A robot's forearm has a waist where two castings are bolted together. The screw heads and washers there collect dirt and catch on things. Cover the waist all round with two like pieces, 800 a year.

Measure along the forearm from the face of the rear collar, which is 244 mm across. Round seats of 233 mm diameter run from 0 to 20 and from 110 to 132 mm, and between them the waist is 178. At 132 the front casting begins, 238 mm across. Each seat has four M4 threads, 90° apart, at 10 and at 122 mm.

The cover shouldn't stand out past the rear collar. It must come off with the arm fully assembled, so that the joint's screws can be checked. It turns with the forearm and carries nothing, but weight out here costs payload.

Both neighbours are larger than the seats, so a closed ring could never slide on. Each piece is half a cylinder that goes on from the side.

I take 1.5 mm sheet of 5052-H32, laser-cut flat with its holes, rolled to the 233 mm seat and powder coated. This alloy rolls without cracking, and a piece weighs about 0.2 kg; steel would weigh three times as much. Outside it measures 236 mm, below the collar's 244.

It spans 131 mm, with 0.5 free at each end. The arc is 179° rather than 180, which leaves about 2 mm at each joint, so errors in rolling don't make the halves collide.

Four M4 screws hold a piece, 45° to either side of its middle and 9.5 mm from the edges. They pull the sheet down onto both seats, which corrects small errors in its curve.

The model, in build123d:

```python
"""Band half. x runs along the forearm toward the wrist, from the wrist's centre: the rear collar's face, the brief's 0, lies at x = -877."""

import math
from functools import cache
from typing import NamedTuple
from build123d import *

def level(z, way=1, x=0, y=0):
    """A face square to z that looks up (1) or down (-1)."""
    return Plane((x, y, z), (1, 0, 0), (0, 0, way))


def polar(radius, angle):
    return radius * math.cos(math.radians(angle)), radius * math.sin(math.radians(angle))


def corners(x, y):
    return (x, y), (-x, y), (-x, -y), (x, -y)


class Thread(NamedTuple):
    pitch: float
    drill: float
    clearance: float
    head: float
    counterbore: float
    key: float


METRIC = {3: Thread(0.5, 2.5, 3.4, 5.5, 6.5, 2.5), 4: Thread(0.7, 3.3, 4.5, 7, 8, 3), 5: Thread(0.8, 4.2, 5.5, 8.5, 10, 4),
          6: Thread(1, 5, 6.6, 10, 11, 5), 8: Thread(1.25, 6.8, 9, 13, 15, 6), 10: Thread(1.5, 8.5, 11, 16, 18, 8),
          12: Thread(1.75, 10.2, 13.5, 18, 20, 10), 16: Thread(2, 14, 17.5, 24, 26, 14), 20: Thread(2.5, 17.5, 22, 30, 33, 17)}  # ISO 4762 screws, ISO 273 holes


class Holes(NamedTuple):
    """Like holes in one face. kind: "tap" (blind), "tap through", "clear", "flat" (flat-bottomed), "ream" or "pin" (reamed blind);
    sink: the counterbore's depth; run: how deep the core drill goes, where a passage lies behind the thread."""
    face: Plane
    points: tuple
    size: float
    depth: float
    kind: str
    sink: float = 0
    run: float = 0


class Bolts(NamedTuple):
    """A pattern of like screws."""
    size: int
    length: float
    points: tuple

    def clear(self, face, grip, sink=0):
        return Holes(face, self.points, self.size, grip, "clear", sink)

    def tapped(self, face, grip):
        """Blind holes for these screws after they have passed through grip."""
        return Holes(face, self.points, self.size, math.ceil(self.length - grip + 2 * METRIC[self.size].pitch), "tap")

    def tapped_through(self, face, wall):
        return Holes(face, self.points, self.size, wall, "tap through")


def bolt_circle(size, length, count, diameter, first=0.5):
    return Bolts(size, length, tuple(polar(diameter / 2, 360 / count * (k + first)) for k in range(count)))


class Seat(NamedTuple):
    """A milled face or bore: d across, from its floor up by height. core: what is open before the cut; lead: the mouth's chamfer;
    straight: half the straight sides in x and y, if it is a rounded rectangle; island: a spigot that stays."""
    floor: Plane
    d: float
    height: float
    core: float = 0
    lead: float = 0
    straight: tuple = (0, 0)
    island: float = 0


class Rim(NamedTuple):
    """An outside edge of a face that the mill breaks by width: d across; straight: as for a Seat; half: only round the +y side, and down both straight sides."""
    face: Plane
    d: float
    width: float
    straight: tuple = (0, 0)
    half: bool = False


class Reducer(NamedTuple):
    """A cycloidal reducer: output face at z = 0, body toward -z, case flange from -front to -back; dowels clock the next link.
    port: radius and angle of the grease outlet in the output's face."""
    flange: float
    body: float
    out: float
    length: float
    front: float
    back: float
    case_bolts: Bolts
    out_bolts: Bolts
    ratio: float
    input_d: float
    dowels: tuple
    sink: float = 0
    hollow: float = 0
    port: tuple = ()


FOREARM = 1160
PILOT_DEPTH = 5
CENTRE = ((0, 0),)
RIM_RUN_OUT = 0.8  # the chamfer mill's point runs so far outside the edge that it breaks
ROLL_REDUCER = Reducer(290, 240, 215, 80, 25, 55, bolt_circle(10, 55, 12, 265), bolt_circle(12, 90, 12, 175), 33, 104, ((65, 0),), sink=14, hollow=68)
HOUSING_FRONT = 175
ROLL_FACE = HOUSING_FRONT + ROLL_REDUCER.back
TUBE_BACK, FORK_BACK = ROLL_FACE - FOREARM, -745
BAND = 236
BAND_WALL = 1.5
SKIRT_LENGTH = 58


def polygon(points):
    """A face through corners (x, y) or (x, y, radius)."""
    face = Face(Wire.make_polygon([p[:2] for p in points]))
    for x, y, radius in (p for p in points if len(p) > 2):
        face = face.fillet_2d(radius, [face.vertices().sort_by_distance((x, y, 0))[0]])
    return face


def slab(face, outline, start, stop):
    """An outline drawn on the face, from start to stop above it."""
    return Solid.extrude(face.offset(start) * outline, face.z_dir * (stop - start))


def wrap(circles, grow=0):
    """The face inside a band that runs anticlockwise round circles (x, y, radius); it passes inside those with a negative radius."""
    circles = [(Vector(x, y), r + grow) for x, y, r in circles]
    normals = []
    for (a, ra), (b, rb) in zip(circles, circles[1:] + circles[:1]):
        normals.append((b - a).normalized().rotate(Axis.Z, -math.degrees(math.acos((ra - rb) / (b - a).length))))
    edges = []
    for k, (centre, r) in enumerate(circles):
        after, r_after = circles[(k + 1) % len(circles)]
        edges.append(Edge.make_tangent_arc(centre + normals[k - 1] * r, normals[k - 1].rotate(Axis.Z, 90), centre + normals[k] * r))
        edges.append(Edge.make_line(centre + normals[k] * r, after + normals[k] * r_after))
    return Face(Wire(edges))


def drafted(face, circles, start, stop, grow_start=0, grow_stop=0):
    """A wrapped outline from start to stop above the face, grown by so much at each end."""
    return Solid.make_loft([face.offset(z) * wrap(circles, grow).outer_wire() for z, grow in ((start, grow_start), (stop, grow_stop))], ruled=True)


def spun(points, face=Plane.XY):
    """A section (radius, z[, corner radius]) revolved about the face's axis."""
    return face * Solid.revolve(Plane.XZ * polygon(points), 360, Axis.Z)


def hole_cutters(holes):
    """The room that drill, tap and counterbore leave."""
    size, depth = holes.size, holes.depth
    if holes.kind == "tap":
        core, run = METRIC[size].drill / 2, holes.run or depth + 2 * METRIC[size].pitch
        section = [(size / 2, 0), (size / 2, -depth), (core, -depth), (core, -run), (0, -run - core * math.tan(math.radians(20)))]
    elif holes.kind == "pin":
        section = [(size / 2, 0), (size / 2, -depth), (0, -depth - size / 2 * math.tan(math.radians(20)))]
    elif holes.kind == "clear":
        r, sunk = METRIC[size].clearance / 2, METRIC[size].counterbore / 2
        section = ([(sunk, 0), (sunk, -holes.sink), (r, -holes.sink)] if holes.sink else [(r, 0)]) + [(r, -depth), (0, -depth)]
    else:
        section = [(size / 2, 0), (size / 2, -depth), (0, -depth)]
    cutter = spun([(0, 0), *section])
    return [holes.face.location * Pos(x, y) * cutter for x, y in holes.points]


def seat_cutter(seat):
    r, h, lead = seat.d / 2, seat.height, seat.lead
    if any(seat.straight):
        return slab(seat.floor, wrap([(x, y, r) for x, y in dict.fromkeys(corners(*seat.straight))]), 0, h)
    mouth = [(r, h - lead), (r + lead, h)] if lead else [(r, h)]
    return spun([(seat.island / 2, 0), (r, 0), *mouth, (seat.island / 2, h)], seat.floor)


def rim_cutter(rim):
    r, depth, (x, y) = rim.d / 2 + RIM_RUN_OUT, rim.width + RIM_RUN_OUT, rim.straight
    if any(rim.straight):
        circles = [(u, v, r) for u, v in corners(x, y)]
        ring = slab(rim.face, wrap(circles, depth), -depth, 0).cut(drafted(rim.face, circles, -depth, 0, 0, -depth))
    else:
        ring = spun(((r - depth, 0), (r, -depth), (r + depth, 0)), rim.face)
    return ring.split(Plane(rim.face.origin - rim.face.y_dir * y, z_dir=rim.face.y_dir)) if rim.half else ring


def machine(features):
    """Cuts seats, rims and holes from the piece that is being built."""
    for seat in (f for f in features if isinstance(f, Seat)):
        add(seat_cutter(seat), mode=Mode.SUBTRACT)
    for rim in (f for f in features if isinstance(f, Rim)):
        add(rim_cutter(rim), mode=Mode.SUBTRACT)
    cutters = [cutter for f in features if isinstance(f, Holes) for cutter in hole_cutters(f)]
    if cutters:
        add(cutters, mode=Mode.SUBTRACT)


BAND_START, BAND_SEAT = TUBE_BACK + SKIRT_LENGTH - PILOT_DEPTH, BAND - 2 * BAND_WALL
BAND_SCREW = Bolts(4, 8, CENTRE)
BAND_FACES = [Plane(Rot(angle, 0, 0) * level(BAND_SEAT / 2, 1, x).location) for angle in (45, -45, 135, -135) for x in (BAND_START + 10, FORK_BACK - 10)]
BAND_ARC, BAND_LENGTH = 179, FORK_BACK - BAND_START - 1


@cache
def make_band_half():
    with BuildPart() as part:
        with BuildSketch(Plane(Rot(-BAND_ARC / 2, 0, 0) * Plane.XZ.location)):
            with Locations((BAND_START + 0.5, BAND_SEAT / 2)):
                Rectangle(BAND_LENGTH, BAND_WALL, align=Align.MIN)
        revolve(axis=Axis.X, revolution_arc=BAND_ARC)
        machine([BAND_SCREW.clear(face.offset(BAND_WALL + 1), BAND_WALL + 2) for face in BAND_FACES[:4]])
    return part.part


result = make_band_half()
```
